- Fixed contact of a transformer's voltage selector, which is turned only with the supply off. Each stud ends one tapping of a 10 kV coil.
- It sits in a reamed 6.00 mm hole in a laminate board 6 mm thick. The holes lie on a radius of 85 mm, 15° apart.
- Contact side: a silver-plated copper bridge, 12 mm wide, lies across two neighbouring studs in a plane 6 mm above the board. A spring presses it down with 40 N. In changing position it slides off one stud and onto the next.
- Other side: a 4 mm² copper wire is soldered on below the board.
- Current: 13.3 A, continuously.
- Surroundings: mineral oil, hot in service.
- 2160 a year, 18 in each transformer.

Each stud needs a flat head for the bridge, a grip in the board and a tail for solder. All of it is round, so I turn it from brass bar, which cuts freely and takes solder.

- **Head:** 14.287 mm is the bar's own size. Neighbours are 2 × 85 × sin 7.5° = 22.2 mm apart, which leaves 7.9 mm of oil between heads. The top edge has a 1.5 mm radius, so that the sliding bridge climbs it without catching.
- **Shank:** 6.06 mm in a 6.00 mm hole holds by its press fit. The head seats on the board and passes the spring's push into it. The current density is only 13.3 / 28.8 = 0.46 A/mm².
- **Tail:** the shank is 22 mm long, so 16 mm stands out below the board for the wire. Its tip is chamfered to enter the hole.
- **Silver plating** keeps the contact's resistance low at about 20 N a stud.

CAD program (build123d, mm):

```python
"""Tap stud."""

from build123d import *

TAP_STUD_L = 22
TAP_HEAD = (14.287, 6)


def outline(corners, plane=Plane.XY):
    """A closed outline through corners (u, v), (u, v, radius) or (u, v, -chamfer)."""
    with BuildSketch(plane) as sketch:
        Polygon(*[c[:2] for c in corners], align=None)
        for u, v, size in (c for c in corners if len(c) > 2):
            (fillet if size > 0 else chamfer)(sketch.vertices().sort_by_distance((u, v, 0))[0], abs(size))
    return sketch.sketch


def turned(profile, *ribs):
    """A round piece about Z from the corners of its half section, and the sections of ribs on it."""
    with BuildPart() as piece:
        revolve(sum(ribs, outline(profile, Plane.XZ)), Axis.Z)
    return piece.part


(d, h), r = TAP_HEAD, (6 + 0.06) / 2

result = turned([(0, -TAP_STUD_L), (r, -TAP_STUD_L, -0.7), (r, 0), (d / 2, 0), (d / 2, h, 1.5), (0, h)])
```
